Design the inner length of a heavy-lift drone's arm, which carries a rotor's thrust from a hinge into the hub and has the rotor's leads inside, two of 5.5 mm and one of 3 mm. Measured from the aircraft's centre, two clamps 16 mm wide with 40.1 mm bores hold it at 70 and 132 mm, a 5 mm dowel enters from above and another from below at 70 mm to fix roll and reach, and the hinge's 40.2 mm socket covers it from 349 mm to a stop at 404 mm. The rotor lifts 205 N at 941 mm; a liner will be bonded into the bore under both clamps, and 900 arms are built a year, for outdoor use.

The bending moment is largest where the tube leaves the outer clamp: 205 N x (0.941 - 0.140) m = 164 N m. A 40 x 1.5 mm tube has a section modulus of 1,683 mm³, so it sees 97 MPa, about a third of the yield of 6061-T6. It is a standard kind of drawn tube, only sawn, drilled and anodised, and its 37 mm bore passes the leads easily.

It is 343 mm long, from 61 mm to the hinge's stop, so the inner clamp is covered to its full width. Two 5.1 mm holes, 9 mm from the root, take the dowels.

Rivets keep the hinge's socket from sliding or turning. Four of the 4.1 mm holes lie on the sides, where vertical bending hardly stresses the wall, and a fifth is on top. All are drilled through socket and tube together, so that they line up.

The model, in CadQuery:

```python
"""Inner tube, along x from its root, which lies 61 mm from the aircraft's centre; z is up."""

import cadquery as cq

ARM_RIVET_D = 4
RIVET_PLAY = 0.1
ARM_D = 40
INNER_WALL = 1.5
HINGE_R = 416  # from the centre to the butting faces
INNER_LENGTH = 343
TUBE_STOP = 12
SIDE_RIVETS_X, TOP_RIVET_X = (20, 52), 30
CLAMP_R = (70, 132)
DOWEL_TUBE_HOLE = 5.1
ARM_HOLE = ARM_RIVET_D + RIVET_PLAY
DOWEL_X = CLAMP_R[0] - (HINGE_R - TUBE_STOP - INNER_LENGTH)  # from the inner tube's root

tube = (
    cq.Workplane("YZ")
    .circle(ARM_D / 2)
    .circle(ARM_D / 2 - INNER_WALL)
    .extrude(INNER_LENGTH)
)

side_rivets = (
    cq.Workplane("XZ")
    .pushPoints([(INNER_LENGTH + TUBE_STOP - x, 0) for x in SIDE_RIVETS_X])
    .circle(ARM_HOLE / 2)
    .extrude(ARM_D, both=True)
)

# through the upper wall only
top_rivet = (
    cq.Workplane("XY")
    .center(INNER_LENGTH + TUBE_STOP - TOP_RIVET_X, 0)
    .circle(ARM_HOLE / 2)
    .extrude(ARM_D)
)

dowel = (
    cq.Workplane("XY")
    .center(DOWEL_X, 0)
    .circle(DOWEL_TUBE_HOLE / 2)
    .extrude(ARM_D, both=True)
)

result = tube.cut(side_rivets).cut(top_rivet).cut(dowel)
```
